This contact joins a module's signal pin to a backplane board, and must do so last of all contacts. Heights in mm from the board's front face, toward the module.
1. Pin 1.02 thick; its tip stops at 9.5. Grip it first between 11 and 12, with at least 0.5 N from each side.
2. The moulded housing offers a slot from 0.8 to 12.7, open toward the board. It narrows from 0.66 x 2.9 to 0.45 x 2.7, and a round room about 1.5 across clears the pin.
3. The contact must hold itself in the slot until it is soldered.
4. Board 2.4 thick, plated hole 1.0.
5. Signal current only; many live pluggings; air -40 to 65 °C.
6. 72,000 a year.

A narrow slot calls for a flat part, so I stamp a fork from 0.4 mm phosphor bronze strip. That is one cut with no bending, and the metal is a good spring. Gold over nickel suits small signal currents.

Two tines, 7 mm long, end at 12.5. Their mouth narrows from 1.3 mm to a 0.8 mm throat at 11.5, which sets the moment of contact. The pin spreads each tine by 0.11 mm. With a tine about 0.52 mm wide and 6 mm to the throat, the force is 3 x 110,000 x 0.0047 x 0.11 / 6³ = 0.8 N.

Below the tines a shoulder 2.92 mm wide is pressed into the tapering slot and holds the fork for soldering. The two tines together span only 2.2 mm at most, so they move freely. The tail is 0.7 x 0.4 mm, enters the 1.0 mm hole easily and reaches 1.6 mm past the board.

The model, in CadQuery:

```python
"""Signal contact."""

import cadquery as cq

SILO_Z = 22.5
STAND_OFF = 0.8
FORK_SLOT = (0.66, 2.9)
FORK_LIP_Z = SILO_Z - 9.8
END_PLAY = 0.2
FORK_TOP = FORK_LIP_Z - END_PLAY
TAIL_L = 4
FORK_T, FORK_THROAT, TINE_L = 0.4, 0.8, 7


def signal_fork_outline():
    # one half: tail, the shoulder that is pressed into the slot, tine, root; each tine presses a size 20 pin with 0.8 N
    seat, tine, root = FORK_SLOT[1] / 2 + 0.01, 1.1, FORK_TOP - TINE_L
    return [(0.2, -TAIL_L), (0.35, 0.5 - TAIL_L), (0.35, STAND_OFF), (seat, STAND_OFF), (seat, root - 1), (tine, root),
            (tine - 0.1, FORK_TOP), (0.65, FORK_TOP), (FORK_THROAT / 2, FORK_TOP - 1), (0.55, FORK_TOP - 2.3), (0.55, root)]


half = signal_fork_outline()
fork = (
    cq.Workplane("XY")
    .workplane(offset=-FORK_T / 2)
    .polyline(half + [(-x, y) for x, y in reversed(half)])
    .close()
    .extrude(FORK_T)
)

result = fork
```
